Job: house the computer and safety electronics of a driverless truck at eye height, open to the front, where a hinged door closes it. 150 a year.

From the centre of the back's outer face, x across, z up, depth forward:

- Frame screws, M8: (±300, -113) and (±300, 150). They also clamp the equipment plate, 680 × 308, which goes in from the front. Equipment reaches a depth of 84; leads need at least 40 more in front of it.
- Through the back: aerial leads at (±240, 150), 22 mm stop buttons at (±364, -5).
- Underneath: three M25 cable glands at x = -282, -195 and -113, depth 83.5.
- Through the top: scanner lead at x = 0, depth 38.5. Each side: lamp lead at z = 95, depth 36.5.
- Right side: door hinges, M4 screws at z = ±74 and ±106, 11.25 behind the front edge. The door weighs about 7 kg with its screen and buttons.
- The door's foam seal, 8 wide, needs a flat land all round; separate strips form it on the short sides.
- Room: x ±415, z ±200.
- Dust and splashes.

The back doesn't carry the equipment, because the M8 screws clamp the plate through it to the frame. It does carry the box itself, 9 kg, and the door, 7 kg. With the door open square, its weight acts 0.53 m in front of the back and outside the right-hand screws, and pulls about 170 N at the upper one. From the 18 mm spacer under the plate there to the top wall is 9 mm; a strip of back no wider than the spacer sees 170 × 9 / (18 × 2² / 6) = 128 MPa, below the 140 at which DC01 may yield. Two-millimetre DC01 is enough: laser cut, bent into a tray, welded shut at the corners and powder coated.

The outside is 784 × 340 mm. The width takes the stop buttons outside the 680 mm plate. The two long walls end in 14 mm return flanges, which stiffen the opening and give the 8 mm seal its land. They leave a 312 mm high opening, so the 308 mm plate passes with 2 mm above and below. The short walls stay plain for the welded strips.

Depth is 133 mm, which leaves 49 in front of the equipment for leads.

All holes are cut in the flat sheet: 9 mm for the frame screws, 25.5 for the glands, 22.3 for the buttons, 16 for sealed grommets and 5.4 for clinch nuts at the hinges, since 2 mm of sheet is too thin for a lasting M4 thread.

CAD program (CadQuery, mm):

```python
"""Head box. Drawn lying on its back: y is the height, z points to the door."""

import cadquery as cq

POST_Y = 80
POST_D = 60
CROSSBAR_Z = 1532
PORTAL_FRONT = POST_Y - POST_D / 2
HEAD_HALF, HEAD_Z, HEAD_H, HEAD_T = 392, 1645, 340, 2
RIVET_HEAD, CLINCH_HOLE = 1.5, 5.4
HEAD_BACK = PORTAL_FRONT - RIVET_HEAD
DOOR_Y, DOOR_D = -120, 32
HEAD_LIP = 14
DOOR_GAP = 3.5
HEAD_BOLTS = [(x, z) for x in (-300, 300) for z in (CROSSBAR_Z, 1795)]
GLANDS_X = (-282, -195, -113)
GLANDS_Y = -35
AERIAL_WAY_X = 240
REAR_STOPS = [(x, 1640) for x in (-364, 364)]  # in the head box's back
DOOR_HINGES_Z = (1555, 1735)
HINGE_HOLES = (13, 16)
TOWER_Y = 12
PANEL_HOLE = 22.3  # IEC 60947-5-1 push buttons and lamps
SIDES = (-1, 1)
ON_BASE = (True, True, False)


def holes(d, points, plane, depth):
    return plane.pushPoints(points).circle(d / 2).extrude(depth)


def tray(w, h, depth, t, lip):
    """A sheet with four flanges toward +z, the two long ones with a return flange; its outer face lies on z = 0.
    Its corners are welded shut and dressed before coating"""
    gap, relief, x, y = 2 * t + 1, 3 * t + 1, w / 2, h / 2
    inside = cq.Workplane("XY", origin=(0, 0, t))

    ends = cq.Workplane("XY").box(w, h - 2 * gap, depth, centered=ON_BASE).faces("<Z").edges("|Y").fillet(2 * t)
    ends = ends.cut(inside.box(w - 2 * t, h, depth, centered=ON_BASE).faces("<Z").edges("|Y").fillet(t))

    long_sides = cq.Workplane("XY").box(w - 2 * gap, h, depth, centered=ON_BASE).edges("|X").fillet(2 * t)
    long_sides = long_sides.cut(inside.box(w, h - 2 * t, depth - 2 * t, centered=ON_BASE).edges("|X").fillet(t))
    long_sides = long_sides.cut(inside.box(w, h - 2 * lip, depth, centered=ON_BASE))

    # above the relief the flanges close the corner
    upper = cq.Workplane("XY", origin=(0, 0, relief))
    end_walls = upper.pushPoints([(s * (x - t / 2), 0) for s in SIDES]).box(
        t, 2 * (y - t - 0.3), depth - relief, centered=ON_BASE
    )
    long_walls = upper.pushPoints([(0, s * (y - t / 2)) for s in SIDES]).box(
        2 * (x - t - 0.3), t, depth - 2 * relief, centered=ON_BASE
    )
    return ends.union(long_sides).union(end_walls).union(long_walls)


HEAD_D = HEAD_BACK - DOOR_Y - DOOR_D - DOOR_GAP
HINGE_Y = DOOR_Y + DOOR_D + DOOR_GAP / 2
HINGE_SCREWS_Z = [z - HEAD_Z + s * HINGE_HOLES[1] for z in DOOR_HINGES_Z for s in SIDES]
TOWER_WAY_Z, NAV_WAY = 1740, (0, 10)
HEAD_WAYS = [(s * AERIAL_WAY_X, HEAD_BOLTS[1][1]) for s in SIDES]


def in_head(points):
    return [(x, z - HEAD_Z) for x, z in points]


back = cq.Workplane("XY")
bottom = cq.Workplane("XZ", origin=(0, -HEAD_H / 2, 0))
top = cq.Workplane("XZ", origin=(0, HEAD_H / 2, 0))
left = cq.Workplane("YZ", origin=(-HEAD_HALF, 0, 0))
right = cq.Workplane("YZ", origin=(HEAD_HALF, 0, 0))

result = (
    tray(2 * HEAD_HALF, HEAD_H, HEAD_D, HEAD_T, HEAD_LIP)
    .cut(holes(9, in_head(HEAD_BOLTS), back, HEAD_T))
    .cut(holes(16, in_head(HEAD_WAYS), back, HEAD_T))
    .cut(holes(PANEL_HOLE, in_head(REAR_STOPS), back, HEAD_T))
    .cut(holes(25.5, [(x, HEAD_BACK - GLANDS_Y) for x in GLANDS_X], bottom, -HEAD_T))
    .cut(holes(16, [(NAV_WAY[0], HEAD_BACK - NAV_WAY[1])], top, HEAD_T))
    .cut(holes(16, [(TOWER_WAY_Z - HEAD_Z, HEAD_BACK - TOWER_Y)], left, 2 * HEAD_HALF))
    .cut(holes(CLINCH_HOLE, [(z, HEAD_BACK - HINGE_Y - HINGE_HOLES[0]) for z in HINGE_SCREWS_Z], right, -HEAD_T))
)
```
